A servo motor's rear bearing sits in a bracket that is open toward the rotor. Something has to keep its outer ring there when the shaft is pulled with 98 N, because the encoder depends on this bearing for its position.

Take the exposed face of the outer ring as zero and measure toward the rotor. The bearing is 22 mm across; only the outermost 1.5 mm of its face may be touched, as the seal and inner ring lie inside that. The bracket has three M2.5 threads at radius 16, 120° apart, in round pads of radius 3.4 whose faces lie 0.2 below zero. The bracket's hub, which surrounds the bearing out to radius 14, is faced level with the pads. An earth terminal of radius 2.8 sits 19 from the axis, 37° round from one of the threads, and must stay free.

Wiring passes close by, so nothing may stand higher than 3.5. It runs warm and dry. Quantity: 50,000 a year.

The clamp force must go into the bearing ring and nowhere else. I use a flat plate that rests on the ring and spans the 0.2 mm gap to the pads, so tightening the screws always loads the ring.

The bore is 19 mm, which covers just the permitted 1.5 mm of the ring's face. A full disc large enough for the screws would lie over the earth terminal, so the plate is a 29 mm disc with three lobes of radius 4.5. Its edge passes the terminal with 1.7 mm to spare.

It is blanked from 2.5 mm C45, a quick press job at this volume, then drilled, tumbled and zinc-plated. The screws are countersunk: their heads stay out of the way of the wiring, and their cones centre the plate without a locating edge. The countersinks are 5.6 mm wide and leave 1.15 mm of plain hole below the cone.

The part in CadQuery (millimetres):

```python
"""Bearing retainer. z = 0 lies on the outer ring; the countersunk screws centre it."""

from math import cos, radians, sin
import cadquery as cq

REAR_HUB_R = 14
PAD_R = 3.4
CLEARANCE = {2: 2.4, 2.5: 2.9, 3: 3.4}
RETAINER_T, RETAINER_BORE, RETAINER_R, RETAINER_ANGLES, RETAINER_SINK_D = 2.5, 19, 16, (45, 165, 285), 5.6


def polar(r, angle):
    return r * cos(radians(angle)), r * sin(radians(angle))


RETAINER_SCREWS = [polar(RETAINER_R, a) for a in RETAINER_ANGLES]
RETAINER_PLACES = [(x, -y) for x, y in RETAINER_SCREWS]  # the same, seen from the stator


pads = cq.Workplane("XY").pushPoints(RETAINER_PLACES).circle(PAD_R + 1.1).extrude(RETAINER_T)

retainer = (
    cq.Workplane("XY")
    .circle(REAR_HUB_R + 0.5)
    .extrude(RETAINER_T)
    .union(pads)
    .edges("|Z")
    .fillet(2)
    .faces(">Z")
    .workplane(origin=(0, 0, 0))
    .hole(RETAINER_BORE)
    .pushPoints(RETAINER_PLACES)
    .cskHole(CLEARANCE[2.5], RETAINER_SINK_D, 90)
)

result = retainer
```
